On this thruster the propeller hub slides over a rotating stainless sleeve, and something must pass its forward thrust to the sleeve's collar. That is your part. Take the hub's front face as zero, forward positive, in mm.

The hub is 78 across. The sleeve is 72.94 across; its collar, 75.4 across, runs from 14.5 to 17.5. A fixed flange, also 78 across, begins at 18.5, and the part must never touch it. The sleeve has six shallow dimples, 3.2 wide and down to radius 35.9, at 2.5 from zero, the first at 20° from the key; use them to keep the part in place when the propeller is off.

Thrust is 880 N at 1,230 r/min, in seawater, and the outside should continue the hub's line. Yearly quantity 150.

The part is a thrust collar in ring form, turned from 316 bar like the steel round it, so no galvanic pair arises.

The outside is 78, flush with the hub. The bore is 73 up to 14.5 mm, where a shoulder meets the sleeve's collar, then 75.6 to clear the collar. After the edge chamfer, the shoulder bears from 73.6 to 75.4 across, about 210 mm². The thrust gives 880 / 210 = 4.2 MPa there, so a narrow step is plenty.

At 17.7 long, the ring covers the collar by 0.2 mm and stays 0.8 mm clear of the fixed flange.

Six radial M3 threads, 2.5 mm from the hub end, take set screws that reach the dimples. The wall there is 2.5 mm, so 3 mm screws end just below the surface. They carry no thrust; they only hold the ring when the hub is drawn off.

CAD program (FreeCAD, mm):

```python
"""Front ring."""

import FreeCAD as App
import Part
from FreeCAD import Vector

HUB_D = 78
SLEEVE_D = 73
SLEEVE_END_AT = -7
SLEEVE_COLLAR_D, SLEEVE_COLLAR_L = 75.4, 3  # takes the thrust ahead from the front ring
CUP_FLANGE_T = 6
RUNNING_GAP = 0.8
FRONT_RING_L = 17.7
RING_SCREWS, RING_SCREW_Z = (6, 20), 2.5
FRONT_RING_AT = -CUP_FLANGE_T - RUNNING_GAP - FRONT_RING_L

SLEEVE_COLLAR_AT = SLEEVE_END_AT - SLEEVE_COLLAR_L
RING_SEAT_Z = SLEEVE_COLLAR_AT - FRONT_RING_AT
FRONT_RING = [
    (HUB_D / 2 - 0.2, 0),
    (HUB_D / 2, 0.2),
    (HUB_D / 2, FRONT_RING_L - 0.3),
    (HUB_D / 2 - 0.3, FRONT_RING_L),
    ((SLEEVE_COLLAR_D + 0.2) / 2, FRONT_RING_L),
    ((SLEEVE_COLLAR_D + 0.2) / 2, RING_SEAT_Z),
    (SLEEVE_D / 2 + 0.3, RING_SEAT_Z),
    (SLEEVE_D / 2, RING_SEAT_Z - 0.3),
    (SLEEVE_D / 2, 0.3),
    (SLEEVE_D / 2 + 0.3, 0),
]


def half_section(profile):
    """The face that a turned piece is revolved from."""
    points = [Vector(r, 0, z) for r, z in profile]
    return Part.Face(Part.makePolygon(points + points[:1]))


def radial(count, first, radius, z):
    """Places round a cylinder, looking outward."""
    outward = App.Placement(Vector(radius, 0, z), App.Rotation(Vector(0, 1, 0), 90))
    return [App.Placement(Vector(), App.Rotation(Vector(0, 0, 1), first + 360 * k / count)) * outward
            for k in range(count)]


def drilled(d, depth, place):
    hole = Part.makeCylinder(d / 2, depth, Vector(0, 0, -depth))
    return hole.transformed(place.toMatrix())


ring = half_section(FRONT_RING).revolve(Vector(0, 0, 0), Vector(0, 0, 1), 360)
for place in radial(*RING_SCREWS, HUB_D / 2, RING_SCREW_Z):
    ring = ring.cut(drilled(3, (HUB_D - SLEEVE_D) / 2 + 0.5, place))

result = ring
Part.show(result)
```
